A round washfountain has a nozzle head on a central riser. Two of these members, one on each side of the riser, carry the riser's bracket inside the pedestal. One also carries the valve plate. Both are to be the same part.

Datum: riser axis; heights from the underside of the pedestal's top ring.
- The ring reaches from 357 to 407 mm radius, and the member fixes under it. The shell's inside is at 407 mm.
- The bracket, 200 mm long, lies at height 0 and reaches 120 mm from the axis on each side.
- The valve plate's back stands 100 mm from the axis, upright. Its four M6 screws are at 70 mm either side of the middle, 20 and 56 mm down, driven from the plate's side only.
- Load: 1,800 N down at mid-span, from a person on the head's edge; the plate adds about 50 N.
- Damp air; everything around it is welded 304.
- 300 a year.

The member has to be a beam, a seat for the bracket and a flat face for the plate. A channel does all three: a 76 mm web stands at the plate's face, and two 30 mm legs point away from the riser, the upper one under ring and bracket.

I make it from 2 mm 304, laser cut and folded, so that it welds to its neighbours. Between the ring's inner edges it spans about 680 mm. With the plate's share, 1,850 × 680/4 = 315 N·m on a section modulus of about 5,770 mm³, rounded folds included, gives 55 MPa, well under 205.

The length is 765 mm. That puts 40 to 50 mm of each end under the ring and leaves 3 mm between the leg's corners and the shell.

The screws come from one side, so the web has four 8.7 mm holes for M6 clinch nuts. Their edges are over 11 mm from the folds, so bending doesn't distort them.

The part in CadQuery (millimetres):

```python
"""Cross member. The origin is at mid-length on the web's outer face, halfway up:
100 mm from the riser's axis and 38 mm below the underside of the top ring."""

import cadquery as cq

SHEET = 2
CLINCH_HOLE = 8.7
BEAM_L = 765
BEAM_H = 76
BEAM_LEG = 30
BEAM_SCREWS = [(x, z) for x in (-70, 70) for z in (-18, 18)]


def channel(length, width, leg, thickness):
    """Folded channel along X: the web's outer face on y = 0, the legs toward +y."""
    outer = (
        cq.Workplane("XY")
        .box(length, leg, width, centered=(True, False, True))
        .edges("|X and <Y")
        .fillet(2 * thickness)
    )
    inner = (
        cq.Workplane("XY", origin=(0, thickness, 0))
        .box(length, leg - thickness, width - 2 * thickness, centered=(True, False, True))
        .edges("|X and <Y")
        .fillet(thickness)
    )
    return outer.cut(inner)


beam = channel(BEAM_L, BEAM_H, BEAM_LEG, SHEET)
screw_holes = cq.Workplane("XZ").pushPoints(BEAM_SCREWS).circle(CLINCH_HOLE / 2).extrude(-SHEET)

result = beam.cut(screw_holes)
```
